- Detachable right half of a 1400 mm model glider's wing, with aileron: 15° down, 35° up.
- Datum: root leading edge x = 0, forward positive; y outward from the centreline; ground z = 0.
- Fuselage seat at y = 10: chord 200 mm, leading edge at z = 84.5.
- Joiner tube, 8 mm, at x = -72, z = 93.5, to y = 250; its clamp, 10 mm long, at y = 90.
- Root magnet 8 x 3 mm at x = -30, z = 90.
- Carbon rod, 3 mm, from (-45, 170, 88) to (-97, 598, 125).
- Servo 23 x 12 x 24 mm, 62 mm ahead of the aileron's hinge; plug 7.8 x 2.5 mm leads to the root.
- Aileron horn, base 14 x 9 mm, glued 0.7 mm deep into the underside in line with the servo's pushrod: front edge 5.5 mm behind the hinge, 48 mm out from the hinge's inner end.
- A glued cover closes the underside; saddles on it close the joiner tube's seat from below.
- Lift 21 N at 5 g. Gentle stall, self-righting. About 12 dm².
- The shop's bead foam, if used, weighs 150 kg/m3 and needs 3 mm walls, except across a narrow groove's floor.
- 5,000 a year.

Solid foam would weigh about 1.5 dm³ × 150 = 225 g, so the panel is moulded as a shell open below. Pockets in six bays leave a 3.1 mm upper skin, 0.45 mm thicker along the inner panel's crest, with ribs of about 3.6 mm between them. A wide recess takes the cover.

The chord holds 200 mm to y = 324, then narrows to 125 at 621 and 75 at the tip. The outer parts rise more steeply, which rights the model, and 3° of washout delays the tip's stall.

Rod and clamp go in from below; the tube slides in from the root. The seats of tube and clamp lie in webs left standing in the pockets, and the rod is glued along the rear face of another, so the foam supports them along their length; from below, the cover's saddles hold the tube. A 10 mm passage through the ribs lets the servo's plug through. Behind the servo, the roof over its arm's room lies 0.4 mm lower than over the servo itself: a level roof would thin to about 2.7 mm at the outer rear corner, 0.3 mm less than the foam needs, and the lower one keeps about 3.1 mm there.

The aileron hangs on a foam web 0.6 mm thick at the upper surface, over a V-groove, with a slot at each end.

The model, in CadQuery:

```python
"""Right wing, drawn from the inner end of its aileron hinge: x forward and square to the hinge in plan, y inward, z up.

The sizes below are those of the left wing, from the root leading edge, the centreline and the ground; the shapes are mirrored at the end.
"""

from math import hypot, pi, radians, sin, sqrt, tan
import cadquery as cq

LEFT, RIGHT = 1, -1
DRAFT = 1.5  # on the foam mouldings
GLUE = 0.1  # glue line
EDGE = 3.1
ROOT_Y, KINK_Y, TIPLET_Y, TIP_Y = 10, 324, 621, 700
WING = [(ROOT_Y, 0, 84.5, 200, 1.4, 0.1), (KINK_Y, 0, 91.5, 200, 1.2, 0.1), (TIPLET_Y, -73, 123.5, 125, -1.6, 0.085), (TIP_Y, -132, 149, 75, -1.6, 0.08)]
CAMBER, CAMBER_AT = 0.04, 0.42  # shares of the chord
AILERON_AT = 0.8  # hinge line, share of the chord
WEB, WEB_WIDTH, GROOVE_ANGLE = 0.6, 1.6, 36  # the foam hinges of all four surfaces
SLOT = 2  # at the ends of ailerons and elevator
SKIN, SKIN_CAP = 3.1, 0.45  # the inner panel's skin is so much thicker along its crest
COVER_FRONT, COVER_LEDGE, COVER_END = 0.05, 0.02, 606  # shares of the chord, outer end
COVER_REAR = [(0, 0.86), (250, 0.86), (KINK_Y, 0.74), (TIP_Y, 0.74)]  # y, share of the chord
RIBS, RIB_T = [14, 132, 250, KINK_Y, 400, 502, 604], 3.6
JOINER_X = -72
JOINER_Z = 93.5
JOINER_D = 8
JOINER_L = 500
SOCKET_D = JOINER_D + 0.2
SPAR, SPAR_D = [cq.Vector(-45, 170, 88.3), cq.Vector(-97, 598, 125.2)], 3
BLOCK_Y = 90
BLOCK_L = 10
BLOCK_R = 5.6
BLOCK_LUG = 11.2
MAGNET_D, MAGNET_T = 8, 3
WING_MAGNET = (-30, 90)  # x, z
LEAD_X, LEAD_WAY, LEAD_WAY_H = -104, 10, 6  # the servo's plug passes the ribs here
ROOT_GATE = (15, 91)
SERVO_X = (-17.5, 5.5)
SERVO_W = 12
SERVO_TOP = 24
LUG_OUT = 4.5
LUG_Z = (15, 17)
ARM_Z = 27.5
AILERON_ROD_AT, SERVO_AHEAD, SERVO_SUNK = 48, 62, 0.8  # along the hinge, ahead of it, under the skin
ARM_ROOF = 0.4  # behind the servo, the roof over its arm's room lies so much lower, to keep 3 mm of foam
Z_BEND = 6
HORN_L = 14
HORN_W = 9
HORN_SUNK = 0.7
HORN_BEHIND = 5.5


def between(rows, at):
    """The row at that place, on straight lines between the given ones."""
    a, b = next(((a, b) for a, b in zip(rows, rows[1:]) if at <= b[0]), rows[-2:])
    return [u + (v - u) * (at - a[0]) / (b[0] - a[0]) for u, v in zip(a, b)]


def steps(start, end, count):
    return [start + (end - start) * k / count for k in range(count + 1)]


def inset(points, by):
    """The polygon with every side moved inward."""
    ring = list(zip(points[-1:] + points[:-1], points, points[1:] + points[:1]))
    turn = 1 if sum(p[0] * q[1] - q[0] * p[1] for _, p, q in ring) > 0 else -1
    moved = []
    for o, p, q in ring:
        m, n = (cq.Vector(a[1] - b[1], b[0] - a[0]).normalized() * turn for a, b in ((o, p), (p, q)))
        shift = (m + n) * (by / (1 + m.dot(n)))
        moved.append((p[0] + shift.x, p[1] + shift.y))
    return moved


def outline(points, place):
    """A closed wire through points (u, v), laid out by place."""
    return cq.Wire.makePolygon([place(u, v) for u, v in points], close=True)


def lofted(sections):
    return cq.Solid.makeLoft(sections, True).clean()


def tapered(points, start, end, place, draft=DRAFT):
    """A prism from start to end that narrows by the draft; place lays out (u, v, depth)."""
    narrow = inset(points, abs(end - start) * tan(radians(draft)))
    return lofted([outline(points, lambda u, v: place(u, v, start)), outline(narrow, lambda u, v: place(u, v, end))])


def upward(points, start, end, plane=cq.Plane.XY(), draft=DRAFT):
    """A drafted prism along the plane's z, from its plan (x, y)."""
    return tapered(points, start, end, lambda x, y, z: plane.toWorldCoords((x, y, z)), draft)


def rectangle(u0, u1, v0, v1):
    return [(u0, v0), (u1, v0), (u1, v1), (u0, v1)]


def handed(shape, side):
    """The shape of the left side, on that side."""
    return shape if side == LEFT else shape.mirror("XZ")


def flipped(point, side):
    return cq.Vector(point.x, side * point.y, point.z)


def channel(points, d, way, depth):
    """A round-bottomed groove along the points, open toward way as far as depth."""
    sections = []
    for k, p in enumerate(points):
        across = (points[min(k + 1, len(points) - 1)] - points[max(k - 1, 0)]).cross(way).normalized()
        lips = [p + across * (s * d / 2) for s in (1, -1)]
        mouth = [p + way * depth + across * (s * (d / 2 + depth * tan(radians(DRAFT)))) for s in (1, -1)]
        walls = [cq.Edge.makeLine(a, b) for a, b in ((lips[1], mouth[1]), (mouth[1], mouth[0]), (mouth[0], lips[0]))]
        sections.append(cq.Wire.assembleEdges([cq.Edge.makeThreePointArc(lips[0], p - way * (d / 2), lips[1]), *walls]))
    return lofted(sections)


def foil(c, face, thickness):
    """Height of the upper (1) or lower (-1) surface at that share of the chord, as a share of it."""
    camber = CAMBER * (1 - ((c - CAMBER_AT) / (CAMBER_AT if c < CAMBER_AT else 1 - CAMBER_AT)) ** 2)
    return camber + face * 5 * thickness * (0.2969 * sqrt(c) - 0.126 * c - 0.3516 * c**2 + 0.2843 * c**3 - 0.1036 * c**4)


def wing_point(y, c, face, inward=0.0):
    """A point of the left wing's upper or lower surface, or so far inside it."""
    rows = [(at, x - c * chord, z + chord * (foil(c, face, thick) - c * tan(radians(angle))) + face * c**4 * EDGE / 2) for at, x, z, chord, angle, thick in WING]
    _, x, z = between(rows, y)
    return cq.Vector(x, y, z - face * inward)


def curve(points):
    return cq.Edge.makeSpline(points, parameters=list(range(len(points))))


def wing_section(y):
    """The aerofoil at y, from the trailing edge round the nose and back."""
    points = [wing_point(y, (k / 16) ** 2, 1 if k < 0 else -1) for k in range(-16, 17)]
    return cq.Wire.assembleEdges([curve(points), cq.Edge.makeLine(points[-1], points[0])])


def wing_skin():
    return lofted([wing_section(row[0]) for row in WING])


X, Y, Z = cq.Vector(1, 0, 0), cq.Vector(0, 1, 0), cq.Vector(0, 0, 1)
HINGE_IN, HINGE_OUT = (wing_point(y, AILERON_AT, 1, WEB / 2) for y in (KINK_Y, TIPLET_Y))
HINGE = (HINGE_OUT - HINGE_IN).normalized()  # of the left aileron
HINGE_L = (HINGE_OUT - HINGE_IN).Length
AHEAD = (X - HINGE * HINGE.x).normalized()


def underside(point):
    """The left wing's lower surface, plumb under the point."""
    _, x, _, chord, *_ = between(WING, point.y)
    return wing_point(point.y, (x - point.x) / chord, -1)


def under_wing(behind):
    """A frame on the left wing's lower surface, in the plane of its pushrod; x looks ahead and z out of the wing."""
    spots = []
    for run in (-behind, 7 - behind, -7 - behind):
        spot = HINGE_IN + HINGE * AILERON_ROD_AT + AHEAD * run
        for _ in range(3):
            spot = spot + AHEAD.cross(HINGE) * (underside(spot).z - spot.z)
        spots.append(spot)
    along = (spots[1] - spots[2]).normalized()
    return cq.Plane(spots[0], along, HINGE.cross(along))


def on_side(plane, side):
    return cq.Plane(flipped(plane.origin, side), flipped(plane.xDir, side), flipped(plane.zDir, side))


def wing_frame(side):
    """A panel is drawn about its aileron hinge, with z up."""
    return on_side(cq.Plane(HINGE_IN, cq.Vector(HINGE.y, -HINGE.x, 0), Z), side)


SERVO_LAND = under_wing(-SERVO_AHEAD)
WING_SERVO = cq.Plane(SERVO_LAND.origin - SERVO_LAND.zDir * (SERVO_SUNK + SERVO_W / 2) - HINGE * (ARM_Z + Z_BEND / 2), SERVO_LAND.xDir * -1, HINGE)


def hinge_groove(start, end, deep):
    """The V that leaves a web of foam along the hinge line; deep points away from the web."""
    frame = cq.Plane(start, deep, end - start)
    flare = 14 * tan(radians(GROOVE_ANGLE / 2))
    points = [(WEB / 2, -WEB_WIDTH / 2), (WEB / 2 + 14, -WEB_WIDTH / 2 - flare), (WEB / 2 + 14, WEB_WIDTH / 2 + flare), (WEB / 2, WEB_WIDTH / 2)]
    return upward(points, 0, (end - start).Length, frame, draft=0)


def horn_pocket():
    return upward(rectangle(-HORN_L - 0.2, 0.2, -HORN_W / 2 - 0.2, HORN_W / 2 + 0.2), 2 - HORN_SUNK, -HORN_SUNK, under_wing(HORN_BEHIND))


def wing_band(y0, y1, margin, face, inward, below=4, cap=0):
    """A drafted pocket from underneath, a margin inside the cover's edges; its roof lies so far inside the upper or the lower surface."""
    lean = tan(radians(DRAFT))

    def section(y, out):
        shares = steps(COVER_FRONT + margin, between(COVER_REAR, y)[1] - margin, 14)
        roof = [wing_point(y, c, face, inward + cap * sin(t) ** 2) for c, t in zip(shares, steps(0, pi, 14))]
        floor = min(wing_point(y, c, -1).z for c in steps(0, 1, 10)) - below
        feet = [cq.Vector(p.x + s * lean * (p.z - floor), y, floor) for p, s in ((roof[-1], -1), (roof[0], 1))]
        middle = wing_point(y, 0.4, -1, SKIN).z
        roof, feet = ([p + Y * (out * lean * (middle - p.z)) for p in points] for points in (roof, feet))
        return cq.Wire.assembleEdges([curve(roof), *(cq.Edge.makeLine(a, b) for a, b in zip([roof[-1], *feet], [*feet, roof[0]]))])

    return lofted([section(y0, -1), *(section(y, 0) for y, _ in COVER_REAR if y0 < y < y1), section(y1, 1)])


def in_servo_bay(x, z, down):
    """A place under the roof of the aileron servo's bay, by the servo's own x and z."""
    return WING_SERVO.toWorldCoords((x, 0, z)) - SERVO_LAND.zDir * (SERVO_W / 2) - Z * down


def servo_bay(start, end):
    """The aileron servo's outline with room for its arm; the servo leans with the panel, so the outer faces stand off."""
    (a, b), (low, high), lean = (SERVO_X[0] - 0.7, SERVO_X[1] + 0.7), LUG_Z, 2.1
    points = [(a, -0.7), (b, -0.7), (b, low - 0.7), (b + LUG_OUT, low - 0.7), (b + LUG_OUT, high + lean), (b, high + lean), (b, SERVO_TOP - 2), (14, SERVO_TOP - 2), (14, ARM_Z + 6.5), (a, ARM_Z + 6.5), (a, high + lean), (a - LUG_OUT, high + lean), (a - LUG_OUT, low - 0.7), (a, low - 0.7)]
    return tapered(points, start, end, in_servo_bay)


def on_spar(along, across, up):
    return SPAR[0] + (SPAR[1] - SPAR[0]) * ((along - SPAR[0].y) / (SPAR[1].y - SPAR[0].y)) + X * across + Z * up


def left_wing_cores():
    """All that the mould's lower half takes out of the left panel."""
    joiner_end = JOINER_L / 2 + 1
    webs = [
        upward(rectangle(JOINER_X - 8.6, JOINER_X + 8.6, 0, joiner_end + 6), 112, 72),
        upward(rectangle(JOINER_X - 10.5, JOINER_X + BLOCK_LUG + 4.8, BLOCK_Y - 10, BLOCK_Y + 10), 112, 72),
        tapered(rectangle(SPAR[0].y - 4, SPAR[1].y + 12, 0.6, 6), 18, -26, on_spar),  # the spar is glued along this web
        tapered(rectangle(SERVO_X[0] - 9.5, 18.5, -5, ARM_Z + 11), -12, 26, in_servo_bay),
    ]
    bands = [
        wing_band(inner + RIB_T / 2, outer - RIB_T / 2, COVER_LEDGE, 1, SKIN, below=2, cap=SKIN_CAP * (outer <= KINK_Y))
        for inner, outer in zip(RIBS, RIBS[1:])
    ]
    pockets = cq.Workplane(obj=cq.Compound.makeCompound(bands))
    for web in webs:
        pockets = pockets.cut(web)
    # its roof steps down behind the servo, where the wing gets thinner
    bay = cq.Workplane(obj=servo_bay(16, 0)).cut(
        tapered(rectangle(SERVO_X[1] + 1.5, 16, SERVO_TOP - 4, ARM_Z + 8.5), -1, ARM_ROOF, in_servo_bay)
    )
    lead = [underside(cq.Vector(LEAD_X, y, 0)) + Z * (SKIN + LEAD_WAY_H - LEAD_WAY / 2) for y in (ROOT_Y - 2, KINK_Y, WING_SERVO.origin.y + 3)]
    block, (gate_w, gate_z) = rectangle(JOINER_X - BLOCK_R, JOINER_X + BLOCK_LUG, BLOCK_Y - BLOCK_L / 2, BLOCK_Y + BLOCK_L / 2), ROOT_GATE
    hinge_plan = wing_frame(LEFT)
    slots = [SLOT, HINGE_L * hypot(HINGE.x, HINGE.y) - SLOT]
    down = Z * -1
    return [
        wing_band(ROOT_Y - 3, COVER_END, 0, -1, SKIN),
        *pockets.solids().vals(),
        channel([cq.Vector(JOINER_X, y, JOINER_Z) for y in (ROOT_Y - 2, joiner_end)], SOCKET_D, down, 14),
        upward(inset(block, -0.6), JOINER_Z - 14, JOINER_Z + BLOCK_R + 0.05),
        upward(rectangle(LEAD_X - gate_w / 2, LEAD_X + gate_w / 2, ROOT_Y - 2, RIBS[0] + RIB_T), JOINER_Z - 14, gate_z),
        channel([cq.Vector(WING_MAGNET[0], y, WING_MAGNET[1]) for y in (ROOT_Y - 2, ROOT_Y + MAGNET_T)], MAGNET_D + 2 * GLUE, down, 12),
        channel(SPAR, SPAR_D + 2 * GLUE, down, 16),
        channel(lead, LEAD_WAY, down, 5),
        bay.solids().val(),
        hinge_groove(HINGE_IN + HINGE * SLOT, HINGE_OUT - HINGE * SLOT, HINGE.cross(AHEAD)),
        *(upward(rectangle(-50, 5, y - SLOT / 2 - 0.4, y + SLOT / 2 + 0.4), z - 13, z + 3, hinge_plan) for y, z in zip(slots, (0, HINGE_OUT.z - HINGE_IN.z))),
        horn_pocket(),
    ]


def as_panel(shape, side):
    """A shape of the left wing, in the frame in which the panel of that side is drawn."""
    return wing_frame(side).toLocalCoords(handed(shape, side))


side = RIGHT

wing = cq.Workplane(obj=as_panel(wing_skin(), side))
for core in left_wing_cores():
    wing = wing.cut(as_panel(core, side))

result = wing
```
